Players turn the head of a ball launcher about its barrel to change the spin. The head's plastic sleeve runs on a hollow acetal neck, and this bearing sits at the rear end of the sleeve.

Interfaces, measured forward from the neck's disc:

- Neck: 48.1 mm across at the disc, tapering by 0.6° a side toward the front.
- Disc: flat face, 75 mm across.
- Sleeve: starts 1 mm from the disc; outside diameter 57 mm. Its bore is 52.0 mm at that end and 51.88 mm 6 mm further in.
- A spring presses the sleeve toward the disc with 55 N.
- The sleeve's front end, 19.4 mm from the disc, runs on a second ring of this kind.

The bearing stays in the sleeve. It must turn smoothly by hand, without grease and without a jerk at the start, and keep the head from wobbling. 10,000 a year.

Slow turning by hand, dry and without a jerk, points to PTFE: its friction at the start is hardly higher than when it moves. PTFE does not flow in an ordinary injection mould, so the ring is turned.

It has a sleeve and a flange. The flange, 56 mm across and 1 mm thick, fills the gap between disc and sleeve and takes the spring's force. The sleeve's end backs it from 52 to 56 mm across, so the pressure is 55 N over about 340 mm², or 0.16 MPa, and creep of the flange is no concern.

The sleeve reaches 6 mm into the head. Outside it measures 52.08 mm and tapers with its seat, about 0.08 mm tight, so it is pressed in up to the flange and stays there during assembly. PTFE creeps, and the grip fades in time; the ring still can't come out, because its flange is trapped between disc and sleeve.

The bore follows the neck's taper, from 48.30 to 48.15 mm over 7 mm. That makes the play an even 0.2 mm before the ring is pressed in; a straight bore would touch at one end only. The head's sleeve is much stiffer than the PTFE, so the tight seat closes the bore by about 0.07 mm and leaves a play of about 0.13 mm. The inner end is chamfered inside and out for assembly.

CAD program (CadQuery, mm):

```python
"""Roll ring. Its z runs forward from the disc's face; DISC_Z, SLEEVE_FROM and SLEEVE_TO count from the head's tilt axis, 17 mm behind that face."""

import math
import cadquery as cq

DRAFT = 0.6  # degrees a side, the taper of neck and seat
SLOPE = math.tan(math.radians(DRAFT))
DISC_Z = 14
DISC_T = 3
JOURNAL_D = 48.1
RING_SEAT, RING_TIGHT, RING_FLANGE, RING_L, RING_T, RING_PLAY = 52, 0.08, 56, 7, 1, 0.2
SLEEVE_FROM = 18
SLEEVE_TO = 36.4


def turned(points):
    """A section of (radius, z) points, revolved about z."""
    return cq.Workplane("XZ").polyline(points).close().revolve(360, (0, 0, 0), (0, 1, 0))


def journal_d(z):
    return JOURNAL_D - 2 * (z - DISC_Z - DISC_T) * SLOPE


RING_OD = RING_SEAT + RING_TIGHT
RING_SMALL_OD = RING_OD - 2 * (RING_L - RING_T) * SLOPE


def ring_bores(front):
    """Bores at the flange and at the small end, which follow the neck's taper; front is True for the ring at the sleeve's front end."""
    flange, way = (SLEEVE_TO + RING_T, -1) if front else (SLEEVE_FROM - RING_T, 1)
    return [round(journal_d(z) + RING_PLAY, 2) for z in (flange, flange + way * RING_L)]


front = False

(bore, small_bore), small = (d / 2 for d in ring_bores(front)), RING_SMALL_OD / 2
ring = turned([(bore, 0), (RING_FLANGE / 2, 0), (RING_FLANGE / 2, RING_T), (RING_OD / 2, RING_T), (small, RING_L - 0.5), (small - 0.5, RING_L),
               (small_bore + 0.3, RING_L), (small_bore, RING_L - 0.3)])

result = ring
```
